Two arms join each door leaf of a delivery robot to its upright hinge shaft.

Datum: the shaft's axis, leaf shut; x points outward, y ahead.
- Shaft: 8 mm with one flat, 7 across, facing 225° (anticlockwise from x).
- Leaf: lies on the arm and is located by two screws with 5 mm shoulders and M4 threads, at (-6, 25) and (-8.5, 54).
- Stop: after 90° of opening, a fixed horn meets a 5 mm pin, which stands in the arm 13 mm from the axis at 195°.
- Side shell: its front edge ends at y = 11.5, between about x = 7 and 13. The open arm must reach round it.
- Load room: begins at x = -19; the shut arm stays out of it.
- Height: 6 mm is free beside the bearings.
- Load: 13.5 N m against the stop; 27 if one arm takes it all.
- 24,000 a year.

The shell's edge and the load room leave a narrow path, and the arm's goose neck follows it. Opened by 90°, the neck's inner side passes 12.5 mm ahead of the axis, 1 mm clear of the shell. Its other side is at 18.8 mm, just short of the room when shut. That leaves a neck 6.3 mm wide.

At the full 6 mm thickness the neck sees 13,500 / 39.7 = 340 MPa, or 680 if one arm carries everything. Mild steel would bend, so I use C45, hardened and tempered to 38 HRC, which yields at about 950.

Even at 24,000 a year I cut it by laser: the hub wall is only about 3 mm beside the bore, half the thickness, which is too slender for a die.

The M4 threads are in the arm itself. The screws' shoulders stand 29 mm apart, so the leaf's angle doesn't rely on friction. The stop pin is pressed into its own hole, which keeps the stop load out of the shaft's flat. Zinc plating finishes it. At 38 HRC the steel has a strength of about 1,200 MPa and can crack from the hydrogen that plating leaves in it, so the arms are baked straight afterwards, for 12 hours at about 200 °C, before the pins go in.

CAD program (OpenSCAD, mm):

```openscad
// Door arm. A goose neck that reaches round the side shell's edge when the leaf is open, and never enters the room.

$fn = 96;
eps = 0.01;

SHAFT_D = 8;
SHAFT_FLAT = 7;
DOOR_SWING = 90;
ARM_PLATE = 6;
DOOR_ARM_HOLES = [[-6, 25], [-8.5, 54]];
STOP_PIN = [5, 12];
STOP_PIN_AT = [13, 195];  // radius and angle on each arm; at full swing it meets the horn of its hinge block

LEVER_ANGLE = 180 + DOOR_SWING / 2;

corners = [
    [7, -6.3, 6.9], [-18.8, -10, 6.5], [-18.8, 26, 20],
    [-14, 59.5, 5], [-3.5, 59.5, 5], [1, 19, 3],
    [-12.5, 19, 6], [-12.5, 5.2, 1.2], [7, 8, 6.9]
];

function polar(radius, degrees) = radius * [cos(degrees), sin(degrees)];
function xy(corner) = [corner[0], corner[1]];
function unit(v) = v / norm(v);

// The arc of radius r that rounds corner p between its neighbours a and b.
function arc(a, p, b, r, steps = 24) =
    let (
        u = unit(a - p),
        v = unit(b - p),
        half = acos(u * v) / 2,
        centre = p + unit(u + v) * r / sin(half),
        from = p + u * r / tan(half) - centre,
        start = atan2(from[1], from[0]),
        sweep = sign(cross(v, u)) * (180 - 2 * half)
    )
    [for (i = [0 : steps]) centre + polar(r, start + sweep * i / steps)];

// A polygon through corners [u, v, radius].
module outline(corners) {
    n = len(corners);
    polygon([
        for (i = [0 : n - 1])
            each arc(xy(corners[(i + n - 1) % n]), xy(corners[i]), xy(corners[(i + 1) % n]), corners[i][2])
    ]);
}

// The section of an 8 mm shaft with one flat, which faces the angle.
module flatted(play = 0, angle = 0) {
    rotate(angle)
        difference() {
            circle(d = SHAFT_D + play);
            translate([SHAFT_FLAT + play / 2, 0])
                square(SHAFT_D, center = true);
        }
}

difference() {
    linear_extrude(ARM_PLATE)
        outline(corners);

    translate([0, 0, -eps])
        linear_extrude(ARM_PLATE + 2 * eps) {
            flatted(0.1, LEVER_ANGLE);
            for (at = DOOR_ARM_HOLES)
                translate(at)
                    circle(d = 4);
            translate(polar(STOP_PIN_AT[0], STOP_PIN_AT[1]))
                circle(d = STOP_PIN[0]);
        }
}
```
